- Keeps a stowed car-charging plug in its holster: the plug's latch hook drops behind this part.
- Sizes in mm, from the holster's mouth and the socket's axis.
- It sits in a blind tunnel above the socket, 16 wide, 28 deep and 24.5 to 41 above the axis. The end wall has a pilot hole for a 2.9 tapping screw, 33 above the axis.
- The hook is 10 wide and 8 long. Its face must be stopped 13.5 behind the mouth. When shut, its tip is 25 above the axis, and the arm in front of it 28.4. Behind the tip its underside slopes up, 4.5 over 6, to ride over an edge. It lifts 4.4, and goes 0.8 deeper before it drops.
- A tug on the plug pulls the hook outward with 100 N.
- Outdoors, rain, up to 40 °C.
- 4,000 a year.

The hook needs a firm edge, but its tip shuts only 0.5 mm above the tunnel's floor. That leaves no room for material under it. I therefore make a lug with an open window behind it, 12 × 12.5 mm, and the hook drops into it.

The lug's top is 28 mm above the axis, so the hook catches 3 mm. Its 4.4 mm lift clears that by 1.4. In front, a ramp rises from 1 to 3.5 mm to lift the hook as the plug goes in.

Two cheeks, 1.9 mm thick, tie the lug to the back wall. At their lowest section the tug gives 100 / (2 × 1.9 × 3.5) = 7.5 MPa, which is little for glass-filled nylon. The thin back wall round the screw is to be tested.

The part is injection moulded. The screw's hole is a slot open at the top, which spares the mould a slide. The slot is 3.2 mm wide at the screw's axis and widens to 3.5 mm at the top. If it were 2.7 mm wide above the 3.2 mm hole, the part would lock on the mould by 0.25 mm a side.

The model, in CadQuery:

```python
"""Holster catch. The lug that the latch drops behind: a ramp in front of two cheeks, screwed to the tunnel's back. x = 0 is the holster's mouth, and the tunnel runs toward -x; z = 0 is the tunnel's floor, 24.5 above the socket's axis."""

import math

import cadquery as cq

DRAFT = 0.5
SKIN_DRAFT = 1
CLEAR = {3: 3.2, 4: 4.5, 5: 5.5, 10: 11}
TUNNEL_W, TUNNEL_V, TUNNEL_DEEP = 16, (24.5, 41), 28  # takes the catch
CATCH_U, CATCH_V, CATCH_WALL, CATCH_SCREW_V = -13.5, 28, 2, 33


def drafted_block(u0, u1, width, radius, height):
    """A block from u0 to u1 with rounded upright corners, drafted inward as it rises."""
    outline = cq.Sketch().rect(u1 - u0, width).vertices().fillet(radius)
    return (
        cq.Workplane("XY", origin=((u0 + u1) / 2, 0, 0))
        .placeSketch(outline)
        .extrude(height, taper=DRAFT)
    )


def catch_window():
    return drafted_block(
        CATCH_WALL - TUNNEL_DEEP, CATCH_U, TUNNEL_W - 2 * CATCH_WALL, 0.6, TUNNEL_V[1] - TUNNEL_V[0]
    )


width, height, lug, nose = TUNNEL_W - 0.2, TUNNEL_V[1] - TUNNEL_V[0] - 0.2, CATCH_V - TUNNEL_V[0], -3
crest, root = (CATCH_U + 3, lug), (CATCH_U - 1, lug)
profile = (
    cq.Workplane("XZ")
    .polyline([
        (-TUNNEL_DEEP, 0), (nose, 0), (nose, 1), crest, root,
        (5 - TUNNEL_DEEP, height), (-TUNNEL_DEEP, height),
    ])
    .close()
    .extrude(width, both=True)
    .edges(cq.selectors.BoxSelector((root[0] - 0.1, -1, lug - 0.1), (crest[0] + 0.1, 1, lug + 0.1)))
    .fillet(3)
)

# an open slot for the screw, round below; it widens upward from the screw's axis, so that the mould needs no slide
slot_foot = CLEAR[3] / 2
slot_top = slot_foot + height * math.tan(math.radians(SKIN_DRAFT))
slot = (
    cq.Workplane("YZ", origin=(-TUNNEL_DEEP, 0, CATCH_SCREW_V - TUNNEL_V[0]))
    .moveTo(-slot_foot, 0)
    .threePointArc((0, -slot_foot), (slot_foot, 0))
    .lineTo(slot_top, height)
    .lineTo(-slot_top, height)
    .close()
    .extrude(2 * CATCH_WALL)
)

catch = (
    drafted_block(-TUNNEL_DEEP, nose, width, 1, height)
    .intersect(profile)
    .cut(catch_window())
    .cut(slot)
)

result = catch
```
